- Keeps fingers and tools off the live terminals of a drone's power board: 22.2 V from a pack that can give 250 A.
- Datum: centre of the round board, 90 mm across.
- Three M3 standoffs carry the cover 11 mm above the board, on a 39 mm radius at 55°, 175° and 295°.
- Six arm supply sockets lie on a 34 mm radius and must be covered.
- Two 8 AWG battery leads rise from the board at x = ±7, y = 12, and lean back toward +y. Their solder joints are sealed with silicone, and must be out of a finger's reach too.
- Small plugs nearer the centre must stay reachable by hand.
- Light cables are taped to its top.
- 3,000 a year; -10 to 40 °C.

Everything to be covered lies at one height, so a flat sheet will do, and a flat sheet can be die-cut without a mould. I choose 2 mm flame-retardant polycarbonate: it insulates, does not shatter under a dropped tool, and should not feed a fire if a terminal overheats.

The outline follows the board at 90 mm. A 60 mm opening leaves a ring 15 mm wide over the arm sockets and bares the small plugs. From the ring a tongue, 34 mm wide, reaches in to y = 1 and closes round the battery leads, 11 mm above the board. Each lead comes up through its own 8 mm hole in it, at x = ±7, y = 14, as the leads have leaned back by then. One slot round both would leave a gap of about 8 x 9 mm between them, through which a screwdriver could pass, and soft silicone does not surely stop a steel tip. The two holes leave 6 mm of sheet between them, and at most 1.7 mm of gap beside each 6.3 mm lead: too little for a finger, for the 2 mm key of the cover's own screws, or for the 2.5 mm rod that stands for a tool in IEC 60529. Holes of 9 mm would leave 2.7 mm and let key and rod in. A lead leans by about 19° there and takes up 7.4 mm of its hole, so 8 mm lets it through; its plug is soldered on afterwards. A tip thinner than 1.7 mm can still pass; there only the silicone keeps it off the joints, so that seal must be whole before the cover goes on. The window also stays a way in: a tool held aslant can pass under the sheet to the arm sockets, 4 mm behind the ring's edge, and to the battery leads' joints, 11 mm behind the tongue's. There the cover misses its need to keep tools off, so the battery must be unplugged before a tool goes into the window.

Three 3.4 mm holes match the standoffs, with 4.3 mm of sheet left outside them. The screws lock by a nylon patch, because liquid thread lock would crack polycarbonate. The inner corners are rounded to 1.5 mm, so that cracks have no sharp place to start. Die-cutting leaves the sheet's edges square, and the battery leads and light cables would chafe on them: the light cables come up through the window and leave over the outer rim. The edges of both, and those round the battery leads, are therefore broken by 0.3 mm, above and below, by hand after cutting.

The part in CadQuery (millimetres):

```python
"""Terminal cover. Lies over the arms' sockets and the battery terminals; the window is for the small plugs. z = 0 is its underside, 11 mm above the board."""

from math import cos, radians, sin, sqrt
import cadquery as cq

M3_CLEAR = 3.4
PDB_R = 45
PDB_SCREW_R = 39
PDB_SCREW_ANGLES = (55, 175, 295)
COVER_BORE, COVER, COVER_TONGUE, COVER_LEAD_HOLE = 60, 2, (34, 1), 8
MAIN_LEAD_Y, MAIN_LEAD_PITCH = 12, 14
EDGE_BREAK = 0.3


def polar(r, angle):
    return r * cos(radians(angle)), r * sin(radians(angle))


PDB_SCREWS = [polar(PDB_SCREW_R, a) for a in PDB_SCREW_ANGLES]

# the window is the bore less the tongue
tongue_x = COVER_TONGUE[0] / 2
tongue_root_y = sqrt((COVER_BORE / 2) ** 2 - tongue_x**2)

cover = (
    cq.Workplane("XY")
    .circle(PDB_R)
    .moveTo(tongue_x, tongue_root_y)
    .threePointArc((0, -COVER_BORE / 2), (-tongue_x, tongue_root_y))
    .lineTo(-tongue_x, COVER_TONGUE[1])
    .lineTo(tongue_x, COVER_TONGUE[1])
    .close()
    .extrude(COVER)
    .edges("|Z")
    .filter(lambda edge: edge.Center().y > 0.5)
    .fillet(1.5)
    .faces(">Z")
    .workplane(origin=(0, MAIN_LEAD_Y + 2, 0))
    .rarray(MAIN_LEAD_PITCH, 1, 2, 1)
    .hole(COVER_LEAD_HOLE)
    .faces("<Z or >Z")
    .edges()
    .chamfer(EDGE_BREAK)  # leads and cables bear on these edges
    .faces(">Z")
    .workplane(origin=(0, 0, 0))
    .pushPoints(PDB_SCREWS)
    .hole(M3_CLEAR)
)

result = cover
```
